Front plate for the keys and switches of a machine control. Origin: its centre, seen from the front; mm.

- Box behind: opening 410 × 226, M4 threads at ±212, ±120. Space for the plate: 440 × 256.
- 45 key caps 17 × 14, at x / y:
  - −87 to −7 by 20 / 11, 31
  - −75, −47, −19 and 20, 49, 78 / −79, −55, −31
  - 116, 146, 176 / −88, −64, −40, −16
  - 176 / 14, 38
  - 20, 51, 82 / 20
- Devices for 22.3 holes: (−160, 8), (−178.5, −62), (−135.5, −62).
- Devices for 16.2 holes: (−178.5, 73), (−135.5, 73), (−55, 70), (27, 70), (91, 70), (154, 70), (130, 20).
- Key board behind, on six M3 spacers with 3 long studs: x −74, 59, 192; y −97, −2.
- 120 a year; oily fingers; blows on the stop button at (−160, 8).

Sixty-odd openings in one flat piece make this a laser job. I choose 5052 aluminium: it cuts cleanly, takes paint and won't rust where fingers wear the paint through.

Thickness comes from the spacers. Their M3 studs are 3 mm long, and a 3 mm plate takes them in full with six turns of thread, without anything standing out in front. The same thickness stands up to the stop button, which sits only 45 mm from the edge of the box's opening.

Each key window is 17.6 × 14.6 mm, 0.3 mm larger than the cap on every side. The caps then move freely and still can't tilt far. The narrowest web between windows is 2.4 mm, in the 20 mm row, which the laser leaves straight.

The plate measures 436 × 252 mm, so it laps the opening by 13 mm all round and hides it. Four M4 screws in the corners hold it from the front.

The model, in build123d:

```python
"""Operator plate."""

import math
from functools import cache
from typing import NamedTuple
from build123d import *

SHEET = 2
ADD = Mode.ADD
CUT = Mode.SUBTRACT
RIGHT = (1, 0, 0)
REAR = (0, 1, 0)
UP = (0, 0, 1)
WAY = {"X": RIGHT, "Y": REAR, "Z": UP}


def across(axis, at):
    """The sketch plane across an axis. Its coordinates are (y, z), (x, z) or (x, y)."""
    return {"X": Plane.YZ.offset(at), "Y": Plane.XZ.offset(-at), "Z": Plane.XY.offset(at)}[axis]


def facing(way, point):
    """A place whose z points along a way."""
    return Plane(point, x_dir=REAR if way[0] else RIGHT, z_dir=way).location


def polar(radius, degrees):
    return radius * math.cos(math.radians(degrees)), radius * math.sin(math.radians(degrees))


def on_circle(diameter, count, start=0):
    return [polar(diameter / 2, start + 360 * k / count) for k in range(count)]


def row(count, pitch, middle=0):
    return [middle + (k - (count - 1) / 2) * pitch for k in range(count)]


def outline(plane, corners):
    """A sketch through corners (u, v), or (u, v, radius) where they are rounded."""
    with BuildSketch(plane) as shape:
        Polygon(*[p[:2] for p in corners], align=None)
        for radius in sorted({p[2] for p in corners if len(p) > 2}):
            spots = [p for p in corners if p[2:] == (radius,)]
            fillet([v for v in shape.vertices() if any(math.dist((v.X, v.Y), p[:2]) < 1e-4 for p in spots)], radius)
    return shape.sketch


def prism(axis, start, end, corners, mode=ADD):
    extrude(outline(across(axis, start), corners), end - start, dir=WAY[axis], mode=mode)


def wide(width, middle=0):
    return middle - width / 2, middle + width / 2


def rod(axis, start, end, diameter, spots=((0, 0),), mode=ADD):
    with BuildSketch(across(axis, start)) as circles:
        with Locations(*spots):
            Circle(diameter / 2)
    extrude(circles.sketch, end - start, dir=WAY[axis], mode=mode)


def bore(axis, start, end, diameter, spots=((0, 0),)):
    rod(axis, start, end, diameter, spots, CUT)


def hexagon(start, end, flats, mode=ADD):
    prism("Z", start, end, on_circle(flats / math.cos(math.pi / 6), 6), mode)


def turned(corners, mode=ADD):
    """A section of (radius, z) revolved about z."""
    revolve(outline(Plane.XZ, corners), Axis.Z, mode=mode)


CAP, BUTTON, HEX = "ISO4762", "ISO7380", "ISO4017"
SCREW_NAMES = {CAP: "Cap screw", BUTTON: "Button screw", HEX: "Hexagon screw"}
HEADS = {CAP: {3: (5.5, 3, 2.5), 4: (7, 4, 3), 5: (8.5, 5, 4), 6: (10, 6, 5), 8: (13, 8, 6), 10: (16, 10, 8), 12: (18, 12, 10), 16: (24, 16, 14), 20: (30, 20, 17)},
         BUTTON: {4: (7.6, 2.2, 2.5), 5: (9.5, 2.75, 3), 6: (10.5, 3.3, 4), 8: (14, 4.4, 5)}, HEX: {6: (11, 4, 10), 8: (14.4, 5.3, 13)}}  # across, high, key
CLEARANCE = {3: 3.4, 4: 4.5, 5: 5.5, 6: 6.6, 8: 9, 10: 11, 12: 13.5, 16: 17.5, 20: 22}  # ISO 273, medium
COUNTERBORE = {4: 8, 5: 10, 6: 11, 8: 15, 10: 20, 12: 20, 16: 26, 20: 33}


class Screws(NamedTuple):
    """Like screws of one joint. A place is the middle of the face under the head; grip is what the shank passes freely."""
    standard: str
    d: int
    length: int
    grip: float
    places: list

    def piece(self):
        return f"{SCREW_NAMES[self.standard]} M{self.d}x{self.length}"

    def at(self, *frames):
        return self._replace(places=[frame * place for frame in frames for place in self.places])

    def within(self, frame):
        return self.at(frame.inverse())

    def ways(self):
        return [tuple(round(c, 6) + 0.0 for c in place.z_axis.direction) for place in self.places]

    def both_sides(self):
        twins = [facing((-w[0], w[1], w[2]), (-p.position.X, p.position.Y, p.position.Z)) for p, w in zip(self.places, self.ways())]
        return self._replace(places=self.places + twins)

    def also(self, way, points):
        return self._replace(places=self.places + [facing(way, p) for p in points])

    def copies(self):
        return [place * make_screw(self.standard, self.d, self.length) for place in self.places]


def buttons(way, points, d=5, length=10, grip=SHEET):
    return Screws(BUTTON, d, length, grip, []).also(way, points)


def clear(*sets, sink=0):
    """Clearance holes, counterbored where the heads are sunk."""
    for screws in sets:
        with Locations(*screws.places):
            Cylinder(CLEARANCE[screws.d] / 2, screws.grip, align=(Align.CENTER, Align.CENTER, Align.MAX), mode=CUT)
            if sink:
                Cylinder(COUNTERBORE[screws.d] / 2, sink, align=(Align.CENTER, Align.CENTER, Align.MIN), mode=CUT)


@cache
def make_screw(standard, d, length):
    head, high, key = HEADS[standard][d]
    crown = [(head / 2, 0.9 * high), (0.45 * head, high)] if standard == CAP else [(head / 2, 0.15 * high), (0.42 * head, 0.65 * high, 0.4 * d), (0.6 * key, high)]
    with BuildPart() as screw:
        shank = [(0, -length), (d / 2 - 0.5, -length), (d / 2, 0.5 - length), (d / 2, 0)]
        if standard == HEX:
            turned([*shank, (0, 0)])
            hexagon(0, high, key)
        else:
            turned([*shank, (head / 2, 0), *crown, (0, high)])
            hexagon(0.45 * high, high, key, CUT)
    return screw.part


DEVICE_HOLE = 22.3


def device_holes(*places, diameter=DEVICE_HOLE):
    with Locations(*places):
        Cylinder(diameter / 2, 8, mode=CUT)


PANEL_WIDTH = 436
OPERATOR_HEIGHT = 252
OPERATOR_PLATE = 3
KEY_CAP = (17, 14)


def key_grid(columns, rows):
    return [(x, y) for y in rows for x in columns]


JOG_KEYS, SIDE_KEYS = key_grid(row(3, 28, -47), row(3, 24, -55)), key_grid(row(3, 30, 146), row(4, 24, -52))
YELLOW_KEYS = [JOG_KEYS[4]]
RED_KEYS = key_grid(row(3, 31, 51), [20]) + [SIDE_KEYS[4], SIDE_KEYS[10]]
WHITE_KEYS = [spot for spot in key_grid(row(5, 20, -47), row(2, 20, 21)) + JOG_KEYS + key_grid(row(3, 29, 49), row(3, 24, -55)) + SIDE_KEYS + key_grid([176], row(2, 24, 26))
              if spot not in YELLOW_KEYS + RED_KEYS]
STOP_BUTTON = Pos(-160, 8)
CYCLE_BUTTONS, POWER_BUTTONS = [Pos(x, -62) for x in wide(43, -157)], [Pos(x, 73) for x in wide(43, -157)]
SELECTORS, KEY_SWITCH = [Pos(x, 70) for x in (-55, 27, 91, 154)], Pos(130, 20)
SMALL_HOLE = 16.2
STANDOFFS = key_grid(row(3, 133, 59), (-97, -2))
OPERATOR_SCREWS = buttons(UP, [(x, y, 0) for x in wide(PANEL_WIDTH - 12) for y in wide(OPERATOR_HEIGHT - 12)], 4, 10, OPERATOR_PLATE)

with BuildPart() as plate:
    with BuildSketch():
        RectangleRounded(PANEL_WIDTH, OPERATOR_HEIGHT, 3)
        with Locations(*WHITE_KEYS, *YELLOW_KEYS, *RED_KEYS):
            RectangleRounded(KEY_CAP[0] + 0.6, KEY_CAP[1] + 0.6, 2, mode=CUT)
    extrude(amount=-OPERATOR_PLATE)
    device_holes(STOP_BUTTON, *CYCLE_BUTTONS)
    device_holes(*POWER_BUTTONS, *SELECTORS, KEY_SWITCH, diameter=SMALL_HOLE)
    bore("Z", -OPERATOR_PLATE, 0, 3, STANDOFFS)
    clear(OPERATOR_SCREWS)

result = plate.part
```
